- Wall between a heater's hot bay and the column that holds burner and electrics. 1,000 a year.
- Datum: floor, middle plane, hot face of this wall.
- Stands on a deck at 382 mm, held 18 mm into the column, on the middle plane and 198 mm either side. The lid's underside is at 1814 mm; it is held 18 mm into the column, 150 mm either side. Column skins: inner faces 219 mm either side of the middle.
- Burner drum on the hot side, axis 652 mm up: end plate 341 mm across, four M6 studs on a 156 mm radius at 45 degrees. The wall carries about 150 N there.
- The burner, on a 180 mm round flange, bolts straight to that end plate from the column side and must come off alone.
- Back panel: held 16 mm into the column, at 430 mm and every 325 mm up to 1730 mm.
- Electrics carrier: 146 mm either side of the middle, at 1300 and 1510 mm.
- Fan leads cross at 1700 mm, 100 mm in front of the middle.
- Screwed on from the bay: front rail, through the front skin's edge, 190 mm in front of the middle at 1052 and 1112 mm; hood, 170 mm in front at 1750 mm, and 100 mm in front and 150 mm behind at 1648 mm.
- Screwed on from the column: door catch bracket, 104 mm in front at 888 and 912 mm; bulkhead, 150 mm either side at 1217 mm; overheat cut-out, with 2.9 mm screws, 70 mm in front at 1568 and 1592 mm.
- A heat shield hangs under the deck. Its screw tips stand 5.5 mm out of the deck, 8 mm into the column, 150 mm either side.
- The drum glows at 550 °C or more.

This wall should send heat back into the bay and stay stiff while warm. Polished 430 stainless, 1 mm, reflects on the hot side and needs no paint that could burn.

I fold it as a tray, 438 mm wide and 1432 mm high, with 28 mm flanges on all four sides turned into the column. They stiffen the sheet and give deck, lid, back skin and back panel something to fasten to, all on the cooler side. The front skin hooks round the front flange, and the front rail's screws hold its edge to the face from the bay. Everything is laser-cut in one blank.

Around the drum's axis is a 190 mm hole. The 180 mm burner flange passes it with 5 mm to spare, so the burner comes off while four 6.6 mm holes outside it still hold the drum's studs. Pilots of 3.2 mm take the electrics carrier. The fan leads pass a 16 mm hole, sized for a grommet because a bare laser-cut edge would chafe them.

CAD program (CadQuery, mm):

```python
"""Partition. The floor is z = 0, the middle plane y = 0 with the front toward -y, and the hot face x = 1260."""

import cadquery as cq

FACE = 220  # from the middle plane to front and back
DECK, TOP = 382, 1815
BAY_R = 1260  # the heating bay ends at the partition
T = 1
LIGHT = 0.8
FLANGE = 28
BEVEL = 10
PANEL_TOP = TOP - BEVEL - 2 * T
CLEAR, PILOT = 4.8, 3.2  # holes for 4.2 tapping screws
SMALL_PILOT = 2.3
STUD_HOLE = 6.6  # for M6
SEAM = 1255
CATCH_Y, CATCH_Z = -130, 900
GUARD_H = 640
RAIL_H = 120
RAIL_Z = DECK + GUARD_H
HOOD_Y = -190
HOOD_Z = 1625
DRUM_Z = 652
SHIELD_X = BAY_R + 8
SHIELD_SCREW_Y = 150
BURNER_D = 180
CHASSIS_Y, CHASSIS_Z = 130, (1280, 1530)
SIDES = (-1, 1)

THERMOSTAT = (-70, 1580)
GROMMET = (-100, 1700)
WALL_X = BAY_R + 18
# places in the plane of the sheet that each group goes through
SCREWS = {
    "wall": [(WALL_X, y) for y in (-198, 0, 198)],
    "chassis": [(s * (CHASSIS_Y + 16), z) for s in SIDES for z in (CHASSIS_Z[0] + 20, CHASSIS_Z[1] - 20)],
    "bracket": [(CATCH_Y + 26, CATCH_Z + s * 12) for s in SIDES],
    "bulkhead": [(s * 150, SEAM - 38) for s in SIDES],
    "rail": [(-190, RAIL_Z + RAIL_H / 2 + s * 30) for s in SIDES],
    "hood": [(HOOD_Y + 20, 1750), (-100, HOOD_Z + 23), (150, HOOD_Z + 23)],
    "back": [(BAY_R + 16, z) for z in range(430, 1731, 325)],
    "shield": [(SHIELD_X, s * SHIELD_SCREW_Y) for s in SIDES],
    "lid": [(WALL_X, s * 150) for s in SIDES],
}
SMALL_SCREWS = {
    "thermostat": [(THERMOSTAT[0], THERMOSTAT[1] + s * 12) for s in SIDES],
}


def channel(workplane, low, high):
    """Draws the section of a sheet with a flange bent up at each end."""
    x, end = BAY_R, BAY_R + FLANGE
    return (
        workplane
        .moveTo(end, low)
        .lineTo(x + 2 * T, low)
        .tangentArcPoint((x, low + 2 * T), relative=False)
        .lineTo(x, high - 2 * T)
        .tangentArcPoint((x + 2 * T, high), relative=False)
        .lineTo(end, high)
        .lineTo(end, high - T)
        .lineTo(x + 2 * T, high - T)
        .tangentArcPoint((x + T, high - 2 * T), relative=False)
        .lineTo(x + T, low + 2 * T)
        .tangentArcPoint((x + 2 * T, low + T), relative=False)
        .lineTo(end, low + T)
        .close()
    )


def holes(d, plane, origin, points):
    """Cutters for holes through the sheet that lies at this plane."""
    return cq.Workplane(plane, origin=origin).pushPoints(points).circle(d / 2).extrude(6, both=True)


y, edge = FACE - T, FACE - BEVEL - 3
sides = channel(cq.Workplane("XY", origin=(0, 0, DECK + 2 * T)), -y, y).extrude(PANEL_TOP - DECK - 2 * T)
ends = channel(cq.Workplane("XZ", origin=(0, edge, 0)), DECK, TOP - LIGHT).extrude(2 * edge)
partition = sides.union(ends)

# flanges
partition = (
    partition
    .cut(holes(CLEAR, "XY", (0, 0, DECK), SCREWS["wall"]))
    .cut(holes(STUD_HOLE, "XY", (0, 0, DECK), SCREWS["shield"]))  # over the tips of the heat shield's screws
    .cut(holes(PILOT, "XZ", (0, FACE, 0), SCREWS["back"]))
    .cut(holes(PILOT, "XY", (0, 0, TOP), SCREWS["lid"]))
)

# face
web = (BAY_R, 0, 0)
wall_studs = (
    cq.Workplane("YZ", origin=(BAY_R, 0, DRUM_Z))
    .polarArray(156, 45, 360, 4)
    .circle(STUD_HOLE / 2)
    .extrude(6, both=True)
)
pilots = [p for key in ("rail", "hood", "chassis", "bracket", "bulkhead") for p in SCREWS[key]]
partition = (
    partition
    .cut(holes(BURNER_D + 10, "YZ", web, [(0, DRUM_Z)]))
    .cut(wall_studs)
    .cut(holes(PILOT, "YZ", web, pilots))
    .cut(holes(SMALL_PILOT, "YZ", web, SMALL_SCREWS["thermostat"]))
    .cut(holes(16, "YZ", web, [GROMMET]))
)

result = partition
```
